A belt-driven alternator has to move to tension its belt. This part carries it across a flat deck. Origin: the alternator's axis at mid-travel, y toward the engine.

- Travel: 20 mm each way along y.
- Alternator: stands on the part, with a 50 mm pilot through it and four 6.6 mm holes on a 100 mm square.
- Deck: four M8 clamp bolts at (±82, ±28).
- Walls across the machine at y = -81.4 and +81.6.
- An M8 jack screw at x = 122, 28 above the deck, pushes toward -y. Its fixed lug covers x = 107 to 137 from y = 58.
- Belt pull: 225 N toward +y at x = 0.
- The part must not jam while it is adjusted.
- Damp, dusty, vibrating. 200 a year.

The jack pushes well to one side of the belt, so the plate wants to turn as it slides. If slots on both sides guided it, it could wedge between them. So only the slot next to the jack is close, 9 mm on M8. The far one is 10.5 mm and just clamps. With friction at 0.2, the jack then needs about 0.5 kN.

The slots are 105 mm long for two bolts each and the full travel. The plate is 200 x 120 mm, which leaves 1.4 mm to the nearer wall at the end of its stroke.

An arm reaches out to x = 136 and ends in an upturned tab, 28 mm wide and 48 mm high, with its face at y = 34. At full travel it stops 4 mm short of the lug. In 8 mm S235 the jack bends the tab with 12 N m, 40 MPa.

It is laser cut, folded once at a 12 mm inside radius, tapped M6 for the alternator and zinc plated.

The part in CadQuery (millimetres):

```python
"""Alternator plate. The jack screw pushes on its upturned tab. Only the slot beside the tab guides it, so that it can't wedge; the far one is wider and only clamps."""

import cadquery as cq

CLEAR = {3: 3.4, 4: 4.5, 5: 5.5, 6: 6.6, 8: 9, 10: 11}  # clearance holes
THICK_PLATE = 8
ALTERNATOR_HOLES = 100
ALTERNATOR_PILOT = 50
SLIDE, SLIDE_PITCH, SLIDE_PLATE = 20, (164, 56), (200, 120)  # the alternator's travel each way, its four clamp bolts, its plate
SLIDE_SLOTS = (10.5, CLEAR[8])  # widths of the plate's far slot and of the one beside the jack screw
JACK_X = 122
JACK_FACE = 34
JACK_TAB = 28
LUG_SIZE = (30, 48)
TAB_BEND = 12


def pair(centre, span, along_y=False):
    return [(centre[0], centre[1] + s * span / 2) if along_y else (centre[0] + s * span / 2, centre[1]) for s in (-1, 1)]


t, arm = THICK_PLATE, JACK_X + JACK_TAB / 2
bend = TAB_BEND + t  # outer radius of the tab's bend

jack_arm = (
    cq.Workplane("XY")
    .box(arm, 36, t, centered=(True, True, False))
    .edges("|Z")
    .fillet(4)
    .translate((arm / 2, -14, 0))
)
plate = (
    cq.Workplane("XY")
    .box(*SLIDE_PLATE, t, centered=(True, True, False))
    .edges("|Z")
    .fillet(10)
    .union(jack_arm)
    .faces(">Z")
    .workplane(origin=(0, 0, 0))
    .hole(ALTERNATOR_PILOT + 0.4)
    .rarray(ALTERNATOR_HOLES, ALTERNATOR_HOLES, 2, 2)
    .hole(6)
)
for at, wide in zip(pair((0, 0), SLIDE_PITCH[0]), SLIDE_SLOTS):
    plate = plate.pushPoints([at]).slot2D(SLIDE_PITCH[1] + 2 * SLIDE + CLEAR[8], wide, 90).cutThruAll()

tab = (
    cq.Workplane("YZ")
    .workplane(offset=JACK_X)
    .moveTo(0, 0)
    .lineTo(JACK_FACE - bend, 0)
    .tangentArcPoint((JACK_FACE, bend), relative=False)
    .lineTo(JACK_FACE, LUG_SIZE[1])
    .lineTo(JACK_FACE - t, LUG_SIZE[1])
    .lineTo(JACK_FACE - t, bend)
    .tangentArcPoint((JACK_FACE - bend, t), relative=False)
    .lineTo(0, t)
    .close()
    .extrude(JACK_TAB / 2, both=True)
)

result = plate.union(tab)
```
